- Purpose: a dry room for a small round circuit board at the top of a dipping basket. The basket hangs from it.
- Datum: the plane where a compression spring, 17.5 mm across, presses from below with 14 N, or 28 N when compressed by hand.
- A central stem enters from below, with a shoulder at the datum and an M12 × 1 end 14 mm long. Wires rise through it. Epoxy locks and seals the stem's thread.
- Board: 35.6 mm across, 1 mm thick, underside at z = 17.5, with parts up to 2.5 mm high below it.
- A lid, 53 mm across, rests with its rim at z = 22.5. Its underside has a 49.1 mm recess, 2.3 mm deep, and a seal needs 0.8 mm there. The lid's three M3 screws come from above on a 21.5 mm radius at 90°, 210° and 330°, and end at z = 16.5.
- Pull when the basket is taken off: 33 N.
- Acid splashes and rinsing; coils work just above, so no metal.
- 160 a year.

A round, non-metallic part that meets acid, in modest numbers, is a turning job in PVC. The neck is cut first, then rim, spigot, rooms and thread in one chucking, so the lid sits square to the stem.

A 24 mm neck, 10.5 mm high, gives the spring a full seat and the thread its length: 14.5 mm in all, just over the stem's end. Above it the cup widens to 53 mm, flush with the lid.

The board drops into a 36 mm bore onto a ledge. Below that a 28 mm well, 3 mm deep, clears its parts and the wires.

A 49 mm spigot, 1.5 mm high, centres the lid and leaves 0.8 mm for the seal. The M3 holes are threaded 8.5 mm deep and end blind, so liquid that passes a screw cannot reach the room. They leave 2 mm of wall towards the bore.

The model, in CadQuery:

```python
"""Coupling cup. Holds the basket board; origin on its underside, above the neck, 10.5 over the brief's datum."""

import math
import cadquery as cq

LEAD_IN = 0.5
COARSE = {2.5: 0.45, 3: 0.5, 4: 0.7, 5: 0.8, 6: 1.0}  # thread pitches
ARM_W = 53
STEM_THREAD = 12
NECK_D = 24
NECK_H = 10.5
CUP_H = 12
CUP_CHAMFER = 1
CUP_SPIGOT, CUP_SPIGOT_H, CUP_BORE, CUP_LEDGE, CUP_WELL, CUP_WELL_D = 49, 1.5, 36, 7, 4, 28
CUP_SCREW_R, CUP_ANGLES, CUP_TAP = 21.5, (90, 210, 330), 8.5


def around(r, angles, x=0, y=0):
    return [(x + r * math.cos(math.radians(a)), y + r * math.sin(math.radians(a))) for a in angles]


def half_section(points):
    """The (radius, z) outline of a round piece, ready to revolve."""
    return cq.Workplane("XZ").polyline(points).close()


def drilled(d, depth):
    """A blind hole that ends in the drill's point."""
    tip = d / 2 / math.tan(math.radians(59))
    return half_section([(0, 0), (d / 2, 0), (d / 2, -depth), (0, -depth - tip)]).revolve(360, (0, 0, 0), (0, 1, 0))


def tap_drill_depth(d, depth):
    return depth + 3 * COARSE[d]


def tapped(d, depth):
    """A blind metric thread with its core hole."""
    thread = cq.Workplane("XY").circle(d / 2).extrude(-depth)
    return drilled(d - COARSE[d], tap_drill_depth(d, depth)).union(thread)


CUP_SCREWS = around(CUP_SCREW_R, CUP_ANGLES)
CUP_TOP = CUP_H + CUP_SPIGOT_H

r, n, s, t, c = ARM_W / 2, NECK_D / 2, CUP_SPIGOT / 2, STEM_THREAD / 2, CUP_CHAMFER
bore, well = CUP_BORE / 2, CUP_WELL_D / 2
cup = half_section([
    (t, -NECK_H), (n - c, -NECK_H), (n, c - NECK_H), (n, 0),
    (r - c, 0), (r, c), (r, CUP_H),
    (s, CUP_H), (s, CUP_TOP - LEAD_IN), (s - LEAD_IN, CUP_TOP),
    (bore, CUP_TOP), (bore, CUP_LEDGE), (well, CUP_LEDGE), (well, CUP_WELL), (t, CUP_WELL),
]).revolve(360, (0, 0, 0), (0, 1, 0))

screw_hole = tapped(3, CUP_TAP).val()
screw_holes = (
    cq.Workplane("XY", origin=(0, 0, CUP_TOP))
    .pushPoints(CUP_SCREWS)
    .eachpoint(lambda loc: screw_hole.moved(loc), useLocalCoordinates=True)
)

result = cup.cut(screw_holes)
```
